Both arms of a service robot hang from one crosswise member on top of its mast. The arms are fixed and hold a tray out in front.

Datum: the member's middle.

- Ends: a 60 mm steel flange is welded on at 212 mm to each side.
- Mast: a steel plate below with M8 threads at ±40 mm; a neck plate is clamped on top by the same two screws.
- Each arm twists its end with 23 N m about the member's length, and pulls down with 80 N, 256 mm out.
- A cable with a 10 mm plug enters from above, 92 mm to the left, through a grommet for a 25 mm hole, and leaves inside the left end.
- It is slid in sideways through a 72 mm hole in the body.
- Indoors, hidden. One a robot, 100 robots a year.

Twist is the main load, and a cable has to run inside, so a closed box section fits both. I take 40 x 20 x 2 mm S235, sawn to 424 mm; it welds to the flanges and passes the 72 mm hole easily.

In the full section 23 N m gives 23,000 / (2 x 38 x 18 x 2) = 8 MPa of shear. The weak place is the 25 mm cable hole in the top wall. Bending there is 80 N x 164 mm = 13.1 N m, which makes about 20 MPa. The twist also has to pass the hole, through the strips beside it; that local stress is still to be tested.

Laid flat, the 40 mm side gives a broad foot on the mast against tipping. The M8 holes are 9 mm through both walls and open to 13.5 mm in the top one, so that sleeves can be welded in there. They take the screws' clamping, which would otherwise crush a 2 mm box.

The model, in build123d:

```python
"""Shoulder beam."""

from build123d import *

BEAM_HOLE = 25
BEAM, BEAM_HALF, BEAM_SCREW_X, BEAM_CABLE_X = (40, 20, 2), 212, 40, 92
BEAM_SLEEVE = (13, 8.4, BEAM[1] - BEAM[2])
CLEAR = {3: 3.4, 4: 4.5, 5: 5.5, 6: 6.6, 8: 9}  # ISO 273 clearance holes
DOWN = (0, 0, -1)


def hole(at, along, d, depth, **more):
    """A drilled hole; tap=True if d is a thread, countersink for the diameter of a 90 degree seat."""
    return dict(at=tuple(at), along=tuple(along), d=d, depth=depth, **more)


def drill(holes):
    """Cuts the holes out of the part that is being built."""
    tools = []
    for h in holes:
        plane = Plane(h["at"], z_dir=h["along"])
        tools.append(Solid.make_cylinder(h["d"] / 2, h["depth"], plane))
        if "countersink" in h:
            tools.append(Solid.make_cone(h["countersink"] / 2, h["d"] / 2 - 0.2, (h["countersink"] - h["d"]) / 2 + 0.2, plane))
    add(tools, mode=Mode.SUBTRACT)


def beam_holes():
    return [*[hole((x, 0, BEAM[1] / 2), DOWN, d, depth) for x in (-BEAM_SCREW_X, BEAM_SCREW_X)
              for d, depth in ((CLEAR[8], BEAM[1]), (BEAM_SLEEVE[0] + 0.5, 4))],
            hole((BEAM_CABLE_X, 0, BEAM[1] / 2), DOWN, BEAM_HOLE, 4)]


width, height, wall = BEAM
with BuildPart() as beam:
    with BuildSketch(Plane.YZ):
        RectangleRounded(width, height, 2 * wall)
        RectangleRounded(width - 2 * wall, height - 2 * wall, wall, mode=Mode.SUBTRACT)
    extrude(amount=BEAM_HALF, both=True)
    drill(beam_holes())

result = beam.part
```
